- Job: floor and roof of a small classroom robot. One design serves both places and carries whatever pupils add.
- Datum: the part's centre, x fore and aft.
- Two standoffs with M3 screws at x = ±40, y = 0; a caster's M3 stud at x = -47, y = 0.
- Two upright brackets, each with two tabs 4.9 x 1.5 mm, at x = -9.45 and 0.45, y = ±22.6. They also prop the part there.
- 60 mm wheels centred at x = 16; their inner faces are at y = ±46.5.
- Encoder discs, 26 mm across, at x = 16, y = ±16, centred 11.5 mm from the inner face.
- A micro servo, body 22.8 x 11.8 mm, screws 28 mm apart; M3 accessories.
- Load: a hand, 50 N at x = -13.
- Everything but this pair weighs about 104 g; the robot may weigh 180 g.
- Indoor use, bare hands. 40,000 a year.

So many openings at 40,000 a year call for a press tool: the deck is stamped from 1.5 mm 5052-H32, tumbled and anodised. In steel the pair would weigh about 135 g and break the robot's limit.

The outline is a 100 mm circle. Uncut, it would run into the tyres, so two flats 86 mm apart leave 3.5 mm a side. Tab slots are 5.1 x 1.7 mm, 0.2 mm over the tabs. The servo window is 12.2 x 23.4 mm. At the inner face a 26 mm disc is 12.1 mm long, so the crosses' 18 x 4.4 mm arms clear it.

Holes for standoffs and caster repeat at both ends. Twenty-four 3 mm holes, slots and four arcs take accessories, though an M3 screw has next to no play in the holes.

The hand bends the sheet between the brackets: 50 x 45.2/4 = 565 N mm. Near it, from the servo window to the 20 mm slot, about 12.9 mm of metal is left along the middle, so the stress is 117 MPa against about 193 at yield, before local peaks at the slot ends.

The part in CadQuery (millimetres):

```python
"""Deck."""

import math

import cadquery as cq

SHEET = 1.5
DECK_D = 100
DECK_W = 86
AXLE_X = 16
STANDOFF_X, CASTER_X = 40, -47
M3_HOLE = 3.2
CENTRE_HOLE, ACCESSORY_HOLE, PUNCH_R = 15, 3, 0.3
HOLE_PAIRS = [(-33, 33), (-20, 8), (-20, 20), (-12.5, 33), (0, 15), (8.5, 8.5), (8.5, 23.5), (12.5, 33), (16.4, 5.6), (16.4, 26.5), (33, 33)]
SINGLE_HOLES = [(30.7, -23.3), (31.8, 25)]
WINDOW_X, WINDOW_Y, WINDOW_L, WINDOW_W = -31, 5.2, 12.2, 23.4  # takes a 9 g micro servo
SERVO_PITCH, SERVO_HOLE = 28, 2
SLOT_W = 3
SLOTS = [(-17, 0, 10), (-13, 10, 10), (-13, -10, 10), (23, 0, 20), (32.5, 10, 15), (32.5, -10, 15)]  # x, y, length
SIDE_SLOTS = [(26.6, 7.6, 3), (38.3, 12.4, 2.8)]  # y, length, width
CROSS_Y, CROSS_ARMS = 16, [(18, 4.4), (6.2, 14)]
ARC_R, ARC_W, ARC_FROM, ARC_TO = 46, 3.2, 9, 33.5
BRACKET_Y = 22.6
TAB_W = 4.9
TAB_PITCH = 9.9
TAB_PLAY = 0.2
BOLT_X = -20.5
BRACKET_X = AXLE_X + BOLT_X


def both_sides(*points):
    return [(x, side * y) for x, y in points for side in (1, -1)]


def polar(radius, angle):
    return (radius * math.cos(math.radians(angle)), radius * math.sin(math.radians(angle)))


DECK_HOLES = [
    (0, 0, CENTRE_HOLE),
    *[(side * x, 0, M3_HOLE) for x in (STANDOFF_X, CASTER_X) for side in (1, -1)],
    *[(WINDOW_X, WINDOW_Y + side * SERVO_PITCH / 2, SERVO_HOLE) for side in (1, -1)],
    *[(x, y, ACCESSORY_HOLE) for x, y in both_sides(*HOLE_PAIRS) + SINGLE_HOLES],
]
DECK_RECTANGLES = [
    (WINDOW_X, WINDOW_Y, WINDOW_L, WINDOW_W),
    *[(0, side * y, length, width) for y, length, width in SIDE_SLOTS for side in (1, -1)],
]
TAB_SLOTS = both_sides((BRACKET_X - TAB_PITCH / 2, BRACKET_Y), (BRACKET_X + TAB_PITCH / 2, BRACKET_Y))
TAB_SLOT_L, TAB_SLOT_W = TAB_W + TAB_PLAY, SHEET + TAB_PLAY
ARC_STARTS = [ARC_FROM, 180 - ARC_TO, 180 + ARC_FROM, 360 - ARC_TO]

crosses = cq.Workplane("XY")
for length, width in CROSS_ARMS:
    crosses = crosses.pushPoints(both_sides((AXLE_X, CROSS_Y))).rect(length, width).extrude(SHEET)
crosses = crosses.edges("|Z").fillet(PUNCH_R)

windows = cq.Workplane("XY")
for x, y, length, width in DECK_RECTANGLES:
    windows = windows.moveTo(x, y).rect(length, width).extrude(SHEET)
windows = windows.edges("|Z").fillet(PUNCH_R)

tab_slots = (
    cq.Workplane("XY")
    .pushPoints(TAB_SLOTS)
    .rect(TAB_SLOT_L, TAB_SLOT_W)
    .extrude(SHEET)
    .edges("|Z")
    .fillet(TAB_PLAY)
)

deck = (
    cq.Workplane("XY")
    .circle(DECK_D / 2)
    .extrude(SHEET)
    .intersect(cq.Workplane("XY").rect(DECK_D + 1, DECK_W).extrude(SHEET))
)
for x, y, d in DECK_HOLES:
    deck = deck.moveTo(x, y).circle(d / 2).cutBlind(SHEET)
for x, y, length in SLOTS:
    deck = deck.moveTo(x, y).slot2D(length, SLOT_W).cutBlind(SHEET)
deck = deck.cut(windows).cut(tab_slots)
deck = deck.cut(crosses)  # room for encoder discs on the inner shaft ends

inner, outer = ARC_R - ARC_W / 2, ARC_R + ARC_W / 2
for start in ARC_STARTS:
    end = start + ARC_TO - ARC_FROM
    middle = (start + end) / 2
    arc_slot = (
        cq.Workplane("XY")
        .moveTo(*polar(outer, start))
        .threePointArc(polar(outer, middle), polar(outer, end))
        .tangentArcPoint(polar(inner, end), relative=False)
        .threePointArc(polar(inner, middle), polar(inner, start))
        .tangentArcPoint(polar(outer, start), relative=False)
        .close()
        .extrude(SHEET)
    )
    deck = deck.cut(arc_slot)

result = deck
```
